The inner length of a folding spray boom on a drone. Distances run outward from the hinge.

- The hinge is a fork with a 14.2 mm slot, closed 13.5 mm behind the pivot. Its cheeks end at 31 mm.
- A 5 mm pivot bolt crosses at 0 and a 5 mm pull pin at 22 mm, both horizontal.
- Spread, the boom must rest on a bridge in the fork and not hang on the pull pin.
- The outer length is joined by a sleeve of 14.2 mm bore, open at 555 mm and with an internal stop at 579 mm.
- A bush may push the tip, at 1,485 mm, sideways with 20 N. Nothing may bend for good.
- Mass counts, as the boom is lifted by hand and flown.
- Outdoors, with crop chemicals; 200 a year.

The worst place is the pull-pin hole, because a sideways push puts its highest stress exactly where the pin cuts the wall. Without counting on the cheeks' support, the moment there is 20 N x 1,463 mm = 29 N m.

In a 14 mm tube with a 1 mm wall that gives about 480 MPa, near the yield of even 7075-T6. A 2 mm wall brings it to about 320 MPa, so I take 14 x 2 in 7075. The weaker 6061 could yield at either figure.

The tube is sawn to 587 mm: 8 mm behind the pivot, clear of the slot's end, and 579 mm out to the sleeve's stop.

The pivot hole is 5.1 mm, close on its bolt. The pin's hole is 5.4 mm, loose enough for the boom to settle on the bridge. Both are drilled in one jig, and the tube is anodised black.

The part in FreeCAD (millimetres):

```python
"""Inner boom, along z; z = 0 is its inner end, 8 mm behind the pivot. Sizes named _U run from a point 25 mm behind the pivot."""

import FreeCAD as App
import Part
from FreeCAD import Vector

THICK_WALL = 2  # of side rail and inner boom, which take a knock on the boom's tip
INNER_D, BOOM_ROOT_U, COUPLER_U = 14, 17, 605
COUPLER_WEB = 2
PIVOT_U = 25
LOCK_U = 47
PIN_HOLE = 5.1
BOOM_LOCK_HOLE = 5.4
INNER_L = COUPLER_U - COUPLER_WEB / 2 - BOOM_ROOT_U

tube = Part.makeCylinder(INNER_D / 2, INNER_L)
tube = tube.cut(Part.makeCylinder(INNER_D / 2 - THICK_WALL, INNER_L))
for z, hole in ((PIVOT_U - BOOM_ROOT_U, PIN_HOLE), (LOCK_U - BOOM_ROOT_U, BOOM_LOCK_HOLE)):
    tube = tube.cut(Part.makeCylinder(hole / 2, 2 * INNER_D, Vector(0, -INNER_D, z), Vector(0, 1, 0)))

result = tube
Part.show(result)
```
